- Function: anchor the rear end of a plough's mast strut on top of the main beam.
- Main beam: 80 mm wide steel tube with 8 mm corner radii, lying at 20 degrees to the direction of travel. Its top is the datum.
- Strut: 15 mm thick flat bar, 40 mm wide, in a fore-and-aft vertical plane. It is held by one M16 bolt whose axis is 33 mm above the datum.
- The lug lies against the strut's left face, which is 9 mm left of the beam's middle at the bolt.
- Force: 8 kN, push or pull, rising forward at 13 degrees.
- Works among soil and stones.
- One per plough, 100 a year.

Since the strut runs fore and aft, the lug does too, and it crosses the beam's top at 20 degrees. That limits its foot. At 64 mm long and 12 mm thick, the foot still lands wholly on the flat between the beam's rounded corners.

The pull is nearly level, 33 mm above the weld: 7.8 kN × 33 mm = 0.26 kN m. On the 12 × 64 mm foot that is 31 MPa. Beside the 16.5 mm hole the lug is 50 mm wide, so about 400 mm² carries 8 kN at 20 MPa.

I laser-cut it from S355 plate, hole included. It tapers toward a top rounded at 16 mm and is welded on and painted with the plough frame.

The part in FreeCAD (millimetres):

```python
"""Brace lug."""

import FreeCAD as App
import Part
from FreeCAD import Vector

PLATE_T = 12
LINK_T = 15
FORK = 45
PLOUGH_Z = 515
BRACE_FOOT = (-1785, (FORK - LINK_T) / 2, 598)


def lug(reach, wide, hole, t):
    """An eye at the origin, on a foot at X = reach."""
    corners = [
        Vector(reach, -wide / 2 - 8, 0),
        Vector(reach, wide / 2 + 8, 0),
        Vector(-wide / 2, wide / 2 - 4, 0),
        Vector(-wide / 2, 4 - wide / 2, 0),
    ]
    outline = Part.Face(Part.makePolygon(corners + corners[:1]))
    part = outline.extrude(Vector(0, 0, t))
    eye_edges = [
        e for e in part.Edges
        if abs(e.CenterOfMass.x + wide / 2) < 0.01 and abs(e.CenterOfMass.z - t / 2) < 0.01
    ]
    part = part.makeFillet(wide / 3, eye_edges)
    return part.cut(Part.makeCylinder(hole / 2, t))


result = lug(BRACE_FOOT[2] - PLOUGH_Z - 50, 48, 16.5, PLATE_T)
Part.show(result)
```
